A load fork turns by hand on a vertical swivel and must lock at set angles. This piece turns with the swivel's housing, whose 90 mm body carries a 148 mm flange with six 9 mm holes on a 130 mm circle, reached from below, and runs on 16 mm above it. A sprung pin of 9.9 mm, chamfered 1 mm, drops from above to 1 mm over the flange's top, at a radius of 103 mm. Locks are needed at least every 20 degrees, and exactly at 90 and 120 degrees from the middle position. A 16 mm stop peg stands on top at a radius of 82 mm, 235 degrees round, held by an M8 screw from below. Angles run anticlockwise, seen from above, from a line midway between two of the flange's holes; in the middle position the pin stands at 270 degrees. The lock must hold 100 N m in a dry hall. Make 40 a year.

Fifteen degrees is fine enough and divides both 90 and 120, so the plate gets 24 holes. On a 103 mm radius they lie 27 mm apart, with over 16 mm of metal between them.

At 100 N m the pin pushes with 970 N. With 6 mm of full pin in the hole that is about 16 MPa, so 8 mm of S235 is ample for the pin and also gives the M8 flange bolts six turns of thread. The plate itself is tapped, so the bolts need no nuts.

Laser cutting makes the outline and all the holes in one run, which keeps the spacing true; tapping and zinc plating follow. The locking holes are 10.5 mm. The 0.6 mm of play lets the pin drop in by hand, for about 0.2 degrees of movement each way. A 90.4 mm bore centres the ring on the housing. Its 230 mm diameter leaves nearly 7 mm outside the holes.

The part in FreeCAD (millimetres):

```python
"""Index plate."""

import math
import FreeCAD as App
import Part
from FreeCAD import Vector

CLEAR = {4: 4.5, 5: 5.5, 6: 6.6, 8: 9, 10: 11, 12: 13.5}
HOUSING_D = 90
RIM_PCD = 130
INDEX_D = 230
INDEX_T = 8
INDEX_R = 103
INDEX_HOLES = 24
INDEX_HOLE_D = 10.5
PEG_R = 82
PEG_ANGLE = 235


def polar(radius, angle, z=0):
    return Vector(radius * math.cos(math.radians(angle)), radius * math.sin(math.radians(angle)), z)


def ring(bore, outside, length):
    piece = Part.makeCylinder(outside / 2, length)
    return piece.cut(Part.makeCylinder(bore / 2, length))


disc = ring(HOUSING_D + 0.4, INDEX_D, INDEX_T)
holes = []
for i in range(INDEX_HOLES):
    holes.append(Part.makeCylinder(INDEX_HOLE_D / 2, INDEX_T + 2, polar(INDEX_R, i * 360 / INDEX_HOLES, -1)))
for i in range(6):
    holes.append(Part.makeCylinder(4, INDEX_T + 2, polar(RIM_PCD / 2, 30 + i * 60, -1)))
holes.append(Part.makeCylinder(CLEAR[8] / 2, INDEX_T + 2, polar(PEG_R, PEG_ANGLE, -1)))

result = disc.cut(holes)
Part.show(result)
```
